To change the code of a dial lock, the owner pushes a row of sleeves inward with a fingertip. This part passes that push through the housing's end wall. Distances run inward from the wall's outer face, along the common axis.
- Opening in the wall: 5.7 mm across; inner face 1.83 mm in.
- The last sleeve, 8 mm across, ends 3.88 mm in. A spring presses it outward, with about 6 N when pushed.
- A 3.2 mm shaft comes through the sleeve and ends 0.8 mm in. It moves 1.5 mm outward whenever the lock opens and may not push this part.
- Stroke: 2.4 mm, stopping on the shaft's end.
- Pushed right in, it may stand at most 1.5 mm proud of the wall; it must not fall out.
- Seen and touched by the owner.
- 4,000 a year.

Everything is round and on one axis, so it is turned from free-cutting brass bar and chrome plated for the visible end.

A collar of 7 mm, 2.05 mm long, fills the space between sleeve and wall. It is wider than the 5.7 mm opening, so the part is trapped as soon as the lock is closed. The stem is 5.5 mm across and stands 3.4 mm out of the wall, so a full push of 2.4 mm leaves it 1 mm proud.

The shaft's end enters a blind hole of 3.35 mm, 5.5 mm deep. At rest the hole's floor is 2.4 mm from the shaft and so stops the push at the right depth. When the lock opens, the shaft comes 1.5 mm closer and still has 0.9 mm left. The wall round the hole is just over 1 mm, and the floor 1.8 mm. The outer edge has a 0.5 mm chamfer for the finger.

The model, in CadQuery:

```python
"""Button.

z = 0 is the collar's face on the last sleeve, 3.88 mm inside the wall's outer face; +z runs outward.
CASE_END is the foot of that leaning outer face, which lies at -58.97 on the button's axis.
"""

from math import radians, tan
import cadquery as cq

CASE_END = -60
CASE_WALL = 2.2
CASE_DRAFT = 3
AXIS_Z = 9
DIAL_PITCH = 10.2
DIALS_Y = [-24.5 - i * DIAL_PITCH for i in range(3)]
BUTTON_D, BUTTON_COLLAR, BUTTON_END, BUTTON_BORE, BUTTON_DEPTH = 5.5, 7, -62.4, 3.35, 5.5
STACK_END = DIALS_Y[-1] - DIAL_PITCH
BUTTON_SEAT = CASE_END + CASE_WALL + (AXIS_Z + BUTTON_COLLAR / 2) * tan(radians(CASE_DRAFT))

# Pushes the sleeves out of the dials' teeth to set a new code.
collar, length = STACK_END - BUTTON_SEAT, STACK_END - BUTTON_END
result = (
    cq.Workplane("XY")
    .circle(BUTTON_COLLAR / 2)
    .extrude(collar)
    .union(cq.Workplane("XY").circle(BUTTON_D / 2).extrude(length).faces(">Z").chamfer(0.5))
    .cut(cq.Workplane("XY").circle(BUTTON_BORE / 2).extrude(BUTTON_DEPTH))
)
```
